A vehicle couples to carts with a pin that rises out of its top. Design the pin. Heights are from the ground.

It slides in two plain bushes of 25 mm bore, from 263 to 379, under a rubber wiper. A lifting block, 12 mm thick with a reamed 16 mm hole, carries it; the block's top is at 167 with the pin down and at 227 with it up. Down, the pin must end at 391, level with the boss round it. Up, it enters a cart's catch as far as 451.

The cart pulls sideways with up to 700 N. The pin also snaps up into the catch and is stopped through the block, so the joint to the block must have no play: switches that sense the block report the pin's position. Grit and drips fall on it. Each vehicle has two, so 400 a year.

The pin needs a hard, smooth surface for bushes, wiper and catch, and ground shafting of 25 mm is sold with exactly that. It is cut to length and only its ends are turned.

Plain shafting rusts, though, and drips fall on this pin. Rust would roughen it and wear the wiper and bushes. So the stock is hardened stainless shafting, X46Cr13, also 25 h6, which protects the turned ends too.

From shoulder to tip it is 224 mm long, the distance from the block's top to the boss. With 700 N at the raised tip, 72 mm above the bushes, bending is 50 N m over 1,534 mm³, or 33 MPa.

The foot is turned down to 16 mm, a close fit in the block's hole. It is 11 mm long, 1 less than the block's thickness, so that an end screw and washer draw the shoulder hard on to the block and leave no play. The M8 thread is 20 mm deep and lies in the shaft's soft core, where it can be tapped.

A 1 mm chamfer at the tip helps it past the wiper and into the catch.

The model, in FreeCAD:

```python
"""Tow pin. Cut from ground and hardened stainless shafting, X46Cr13, 25 h6; the origin is on its shoulder, and the thread lies in its soft core."""

import FreeCAD as App
import Part
from FreeCAD import Vector

BLOCK_T = 12
PITCH = {3: 0.5, 4: 0.7, 5: 0.8, 6: 1, 8: 1.25, 10: 1.5, 12: 1.75, 16: 2}
LEAD_IN = 0.5
PIN_D = 25
PIN_TOP = 391
BLOCK_Z = 155
PIN_L = PIN_TOP - BLOCK_Z - BLOCK_T  # above its shoulder
PIN_FOOT_D = 16
PIN_FOOT_L = BLOCK_T - 1
PIN_FOOT_THREAD = (8, 20)
Z = Vector(0, 0, 1)


def tapped(shape, at, way, d, depth):
    """Blind thread from a point into the shape, drilled three pitches deeper."""
    thread = Part.makeCylinder(d / 2, depth, at, way)
    drill = Part.makeCylinder((d - PITCH[d]) / 2, depth + 3 * PITCH[d], at, way)
    return shape.cut(thread).cut(drill)


def half_section(*outline):
    """Half the section of a round piece, as (diameter, z) corners, to revolve about z."""
    points = [Vector(d / 2, 0, z) for d, z in outline]
    return Part.Face(Part.makePolygon(points + points[:1]))


PIN_TIP, PIN_SEAT_D = 1, PIN_FOOT_D - 0.02  # drawn 0.02 under size; turn it to g6, 15.983 to 15.994, for the block's H7
PIN_FOOT = [(PIN_SEAT_D - 1, -PIN_FOOT_L), (PIN_SEAT_D, LEAD_IN - PIN_FOOT_L), (PIN_SEAT_D, 0), (PIN_D - 1, 0), (PIN_D, LEAD_IN)]

section = half_section((0, -PIN_FOOT_L), *PIN_FOOT, (PIN_D, PIN_L - PIN_TIP), (PIN_D - 2 * PIN_TIP, PIN_L), (0, PIN_L))
pin = section.revolve(Vector(0, 0, 0), Z, 360)
pin = tapped(pin, Vector(0, 0, -PIN_FOOT_L), Z, *PIN_FOOT_THREAD)

result = pin
Part.show(result)
```
